To change a drilling machine's gear range, a hand crank below the gearbox raises a rod by 48 mm, and the rod lifts 30 N of sliding gears with a fork whose load hangs 107 mm to the side; 40 rods a year. Heights refer to the gearbox floor, over which oil stands 10 mm deep: the rod slides in a 40 mm bore from -135 to 0, the crank's axis lies at -211 mm and 12 mm in front of the rod's, with an 8 mm pin on a 24 mm radius that makes half a turn from its lowest point and ends 4 mm short of the rod's axis, and the fork, 10 mm thick with a 12 mm hole, sits at 75 mm in the low range. A wheel of 85 mm tip radius turns at 19 to 43 mm, 96 mm from the rod's axis, and a 12 mm sensor at -273 mm must see the rod in the low range only.

The rod turns the crank's half turn into a straight lift and passes through the oil's floor. I turn it from C45.

The 39.95 mm body has 100 mm of guide in the low range and more in the high one. At a friction of 0.15 it would jam only with a load beyond 100 / (2 x 0.15) = 333 mm to the side, and the fork's is at 107 mm. An O-ring in a groove at -65 mm stays inside the bore at both ends of the stroke and holds the oil back.

A level slot, 8.1 mm wide and 18 mm deep, takes the crank pin. As the crank stands 12 mm off centre, the pin swings 12 mm to either side of the rod's middle, and a short slot is enough.

Above the body the rod thins to 16 mm, which leaves 3 mm beside the large wheel. The fork sits on a 12 mm spigot that ends 3 mm below its top, so an M10 nut clamps it. The lower end, at -295 mm, covers the sensor and rises clear of it in the high range.

The model, in CadQuery:

```python
"""Shift rod, about its own axis and in the low range. z counts from the machine's floor; the gearbox floor lies at z = 1875. The front is at -y."""

import math
import cadquery as cq

PITCH = {4: 0.7, 5: 0.8, 6: 1, 8: 1.25, 10: 1.5, 12: 1.75, 16: 2, 20: 2.5}
RUN = 0.05
BORE_LEAD = 0.5
SHIFT = 48
FORK_Z = (1950, 1960)
SHIFT_ROD_AT, SHIFT_ROD_D, SHIFT_ROD_Z, CRANK_PIN_D = (-85, -640), 40, (1580, 1840), 8
KNOB_Y = -652
KNOB_Z = 1664
ROD_SEAL_Z = 1810
CRANK_SLOT, CRANK_SLOT_W, CRANK_SLOT_DEEP = [(KNOB_Y - SHIFT_ROD_AT[1] + y, KNOB_Z - SHIFT / 2) for y in (0, SHIFT / 2 + 0.5)], CRANK_PIN_D + 0.1, 18


def about(width, middle=0):
    return middle - width / 2, middle + width / 2


def extent(span):
    return span[1] - span[0]


def groove(ds, zs):
    """A turned groove or recess between two diameters."""
    return cq.Workplane("XY", origin=(0, 0, zs[0])).circle(ds[1] / 2).circle(ds[0] / 2).extrude(extent(zs))


def thread_relief(d, pitch, z, way):
    """The groove in which an outside thread ends, before a shoulder at z."""
    return groove((math.floor(2 * d - 3 * pitch) / 2, d + 0.5), (z, z + way * math.ceil(2 * pitch)))


def slot_across(plane, ends, width, span):
    """A round-ended slot between two centres on a plane, along its x."""
    (x0, y), (x1, _) = ends
    return (
        cq.Workplane(plane)
        .workplane(offset=span[0])
        .center((x0 + x1) / 2, y)
        .slot2D(x1 - x0 + width, width)
        .extrude(extent(span))
    )


rod = (
    cq.Workplane("XY", origin=(0, 0, SHIFT_ROD_Z[0]))
    .circle((SHIFT_ROD_D - RUN) / 2)
    .extrude(extent(SHIFT_ROD_Z))
    .faces("<Z").edges().chamfer(1)
    .faces(">Z").edges().chamfer(BORE_LEAD)  # the end of its guide
    .faces(">Z").workplane()
    .circle(16 / 2)
    .extrude(FORK_Z[0] - SHIFT_ROD_Z[1])
    .faces(">Z").workplane()
    .circle((12 - RUN) / 2)
    .extrude(FORK_Z[1] - 3 - FORK_Z[0])
    .faces(">Z").edges().chamfer(BORE_LEAD)  # the end of the fork's seat
    .faces(">Z").workplane()
    .circle(10 / 2)
    .extrude(13 + 3)
    .faces(">Z").edges().chamfer(1)
)
rod = rod.cut(thread_relief(10, PITCH[10], FORK_Z[1] - 3, 1))
rod = rod.cut(groove((SHIFT_ROD_D - 5, SHIFT_ROD_D), about(4, ROD_SEAL_Z)))  # O-ring 35 x 3
rod = rod.cut(slot_across("YZ", CRANK_SLOT, CRANK_SLOT_W, (-SHIFT_ROD_D / 2, CRANK_SLOT_DEEP - SHIFT_ROD_D / 2)))

result = rod
```
